- Roofs the weighing place of a paint dispenser: it keeps draughts and splashes from the cup and lets the paint stream through.
- Datum: the vertical line of the stream; heights from the machine's main axis.
- It closes the top of a steel shield, 1 mm thick, 190 mm wide outside and open in front at y = -88. From y = 38 the sides run in at 45° to a back 78 mm wide at y = 94. The shield ends at height 146.
- Four M3 screws through the shield's sides: height 132, y = -74 and 20.
- Cups reach height 131 and come in from the front.
- Paint leaves a nozzle at height 234. A dosing head rests at height 192 above the stream; behind y = 30 its arm comes down to 165.
- Splashes, wiping with water. 300 a year.

Three hundred a year of a thin shell with a raised neck is work for vacuum forming. I form ABS over a raised tool to a 2 mm wall, saw the edges and drill the screw holes in a jig.

The skirt fits inside the shield and laps it by 21 mm, from 125 to 146, so splashes run down inside the joint. Its walls have 3° of draft to leave the tool, and the roof's outer edges are rounded to 14 mm so that the sheet doesn't thin there.

The roof's top is at 156, 9 mm under the arm, and its underside at 154, 23 mm above the tallest cup. Round the stream a cone rises to 190, 2 mm below the resting head. It narrows upward to an opening of 15.6 mm, so paint that splashes up mostly meets its wall and not the head.

The front is left open to its full width, for the cup.

The model, in FreeCAD:

```python
"""Hood."""

import math
import FreeCAD as App
import Part
from FreeCAD import Vector

X = Vector(1, 0, 0)
BOTH = (-1, 1)

THIN = 1
PLATE = 2
M3_CLEAR = 3.4
CAR_BACK = 96
SHIELD_X = 95
SHIELD_FRONT = -88
SHIELD_BACK_X = 39
SHIELD_BACK = CAR_BACK - PLATE
SHIELD_KNEE = SHIELD_BACK - (SHIELD_X - SHIELD_BACK_X)
HOOD_LOW, HOOD_TOP, HOOD_WALL, FUNNEL_R, FUNNEL_TOP_R, FUNNEL_TOP = 125, 156, 2, 26, 10, 190
HOOD_SCREWS = [(Vector(s * SHIELD_X, y, HOOD_LOW + 7), X * s) for s in BOTH for y in (-74, 20)]


def holes(places, d, depth=8, above=1):
    """The drills for the fasteners, each from above its head's seat down into the piece."""
    return [Part.makeCylinder(d / 2, depth + above, p + out * above, out * -1) for p, out in places]


def block(xs, ys, zs):
    """A box between limits."""
    return Part.makeBox(xs[1] - xs[0], ys[1] - ys[0], zs[1] - zs[0], Vector(xs[0], ys[0], zs[0]))


def shield_plan(inset, front_y, z):
    lap = inset * math.tan(math.pi / 8)
    half = [(SHIELD_X - inset, front_y), (SHIELD_X - inset, SHIELD_KNEE - lap), (SHIELD_BACK_X - lap, SHIELD_BACK - inset)]
    return [Vector(x, y, z) for x, y in half + [(-x, y) for x, y in half[::-1]]]


def polygon_face(points):
    return Part.Face(Part.makePolygon(points + points[:1]))


def hood_body(inset):
    """The hood's roof and funnel, so far inside the outer skin, running on past its edges."""
    draft, past = 3, 12
    slope = (FUNNEL_R - FUNNEL_TOP_R) / (FUNNEL_TOP - HOOD_TOP)
    grown = past * math.tan(math.radians(draft))
    height = HOOD_TOP - inset - HOOD_LOW + past
    shrink = height * math.tan(math.radians(draft))

    low = shield_plan(THIN + inset - grown, SHIELD_FRONT - 24, HOOD_LOW - past)
    top = shield_plan(THIN + inset - grown + shrink, SHIELD_FRONT - 24 + shrink, HOOD_TOP - inset)
    faces = [polygon_face(low[::-1]), polygon_face(top)]
    for i in range(len(low)):
        j = (i + 1) % len(low)
        faces.append(polygon_face([low[i], low[j], top[j], top[i]]))
    body = Part.makeSolid(Part.makeShell(faces))
    body = body.makeFillet(14 - inset, [e for e in body.Edges if e.CenterOfMass.z > HOOD_LOW])

    radius = FUNNEL_R - inset * math.hypot(1, slope)
    funnel = Part.makeCone(
        radius + 6 * slope,
        radius - (FUNNEL_TOP + 4 - HOOD_TOP) * slope,
        FUNNEL_TOP + 10 - HOOD_TOP,
        Vector(0, 0, HOOD_TOP - 6),
    )
    body = body.fuse(funnel).removeSplitter()
    foot = [
        e for e in body.Edges
        if not e.Degenerated and len(e.Vertexes) == 1 and e.CenterOfMass.z < HOOD_TOP + 1
    ]
    return body.makeFillet(4 + inset, foot)


part = hood_body(0)
part = part.common(block((-120, 120), (SHIELD_FRONT, 120), (HOOD_LOW, FUNNEL_TOP)))
part = part.cut(hood_body(HOOD_WALL))
part = part.cut(holes(HOOD_SCREWS, M3_CLEAR))

result = part.removeSplitter()
Part.show(result)
```
